At the tip of a firefighting drone's lance, powder and nitrogen at up to 12 bar leave through an outlet that the crew must be able to take off for cleaning. The last lance tube is 15 mm outside and 13 mm inside; from its end (z = 0, forward positive), a ring bonded round it carries an M18 × 1 male thread from z = −11.5 to −3.5 and has a 25 mm flange whose front face is at z = −13.5. The lance slides by hand and works outdoors; 100 outlets are needed a year.

All its surfaces but two flats share one axis, so the nozzle is turned from 6061-T6 bar, light enough for the end of a long lance. The taper and the throat are cut first, then the thread from the other end, and the flats are milled last.

The throat is 10 mm across and 23 mm long. It narrows the tube's 13 mm bore to speed up the jet, and is straight, so it is simple to drill and to clean.

The M18 × 1 thread is screwed down until the floor of its core meets the tube's end. The rear edge then stands at z = −13, still 0.5 mm from the flange, so the joint closes at the tube and not at the flange. No seal lies there, so if the throat blocks, pressure can creep out to the thread and pushes with up to 1.2 × π/4 × 18² = 305 N, little for 8 mm of engaged thread.

Outside, it starts at the flange's 25 mm and tapers to 20 mm near the tip. If it were smooth and round all the way, no spanner would fit, and a wet glove may not loosen a thread caked with powder. So it has two flats 19 mm apart, milled from z = 12 to the tip; they leave 4.5 mm of wall beside the throat. A spanner turns the nozzle there while the slit collar behind the flange, its screw tightened, grips the tube. That collar unscrews the same way as the nozzle, so the other hand holds it by its lug.

The part in build123d (millimetres):

```python
"""Nozzle."""

from build123d import *

FERRULE_THREADS = (28, 24, 18)
FERRULE_PITCH = 1
CAP_LAP = 13
CAP_THREAD_END = -1.8
NOZZLE_L = 23
NOZZLE_OUTSIDE = [(12, -CAP_LAP), (12.5, 0.5 - CAP_LAP), (12.5, 4 - CAP_LAP), (10, NOZZLE_L - 1), (9, NOZZLE_L)]
NOZZLE_THROAT = 10
NOZZLE_FLATS, NOZZLE_FLATS_Z = 19, 12  # for a spanner: size across, and where they start
SIDE = Plane.XZ  # a sketch on it is drawn in x and z


def outline(corners, plane=Plane.XY):
    """A sketch through corners (u, v) or (u, v, radius)."""
    with BuildSketch(plane) as sketch:
        Polygon(*[c[:2] for c in corners], align=None)
        for corner in corners:
            if len(corner) > 2:
                fillet(sketch.vertices().sort_by_distance((*corner[:2], 0))[0], corner[2])
    return sketch.sketch


def turn(profile, mode=Mode.ADD):
    """Revolves (radius, z) corners about z."""
    revolve(outline(profile, SIDE), Axis.Z, mode=mode)


def cap_socket(stage):
    """The socket for the threaded ring on lance tube 0, 1 or 2, the last of which carries the nozzle; the floor of its core bears on the tube's end, at z = 0."""
    r = FERRULE_THREADS[stage] / 2
    return [(r, -CAP_LAP), (r, CAP_THREAD_END), (r - FERRULE_PITCH / 2, CAP_THREAD_END), (r - FERRULE_PITCH / 2, 0)]


with BuildPart() as part:
    turn([*NOZZLE_OUTSIDE, (NOZZLE_THROAT / 2, NOZZLE_L), (NOZZLE_THROAT / 2, 0), *cap_socket(2)[::-1]])
    with Locations(*[(0, side * (NOZZLE_FLATS / 2 + 5), NOZZLE_FLATS_Z) for side in (-1, 1)]):
        Box(30, 10, NOZZLE_L, align=(Align.CENTER, Align.CENTER, Align.MIN), mode=Mode.SUBTRACT)

result = part.part
```
